- Stops a cabinet door at 108 degrees, before its cables pull tight.
- Datum: the hinge axis with the door shut; "in" is into the cabinet, "along" is across its front.
- Pin on the door: 7 in, 80 along. Pin on the cabinet: 37 in, 130 along. Both are 5.9 mm and take 3 mm of thickness.
- At full opening someone may push with 50 N on the door's free edge, 358 mm from the hinge.
- The cabinet's back wall is 190 in. Nothing may touch it during the swing.
- It must work without being touched, and not rattle loose.
- 200 a year.

The two pins are 58.3 mm apart with the door shut and 187.6 apart at 108 degrees. A flat link, pivoted on the door and slotted for the cabinet's pin, covers that with no other moving piece.

The slot is 6.5 wide. Its far end meets the pin at 108 degrees; its near end runs 3 mm past the shut position, so the link never holds the door off its seal. The pivot hole is 6.2.

Fully open, the link pulls 51 mm from the hinge axis: 50 x 358 / 51 = 350 N. The link is 16 wide, which leaves 4.75 mm either side of the slot. In 3 mm sheet that is 28 mm² and 12 MPa, so S235 serves, laser-cut, tumbled and zinc plated.

It is 206 long overall. Its tail swings less than 130 into the cabinet, well short of the back wall.

CAD program (CadQuery, mm):

```python
"""Door stay. Pinned to the door at the origin; the slot's far end meets the stay pin when the door is open."""

import math
import cadquery as cq

DOOR_SWING = 108
HINGE_D = 6
STAY_PIVOT, STAY_POST = (7, 80), (37, 130)  # sliding stays: inward and across from the hinge
STAY_W = 16
STAY_T = 3
STAY_SLOT = 6.5
STAY_SHUT = math.dist(STAY_PIVOT, STAY_POST)
swing = math.radians(DOOR_SWING)
pivot_open = (
    STAY_PIVOT[0] * math.cos(swing) - STAY_PIVOT[1] * math.sin(swing),
    STAY_PIVOT[0] * math.sin(swing) + STAY_PIVOT[1] * math.cos(swing),
)
STAY_OPEN = math.dist(pivot_open, STAY_POST)

near, far = STAY_SHUT - 3, STAY_OPEN - (STAY_SLOT - HINGE_D) / 2

result = (
    cq.Workplane("XY")
    .moveTo((far + 3) / 2, 0)
    .slot2D(far + 3 + STAY_W, STAY_W)
    .moveTo((near + far) / 2, 0)
    .slot2D(far - near + STAY_SLOT, STAY_SLOT)
    .moveTo(0, 0)
    .circle((HINGE_D + 0.2) / 2)
    .extrude(STAY_T)
)
```
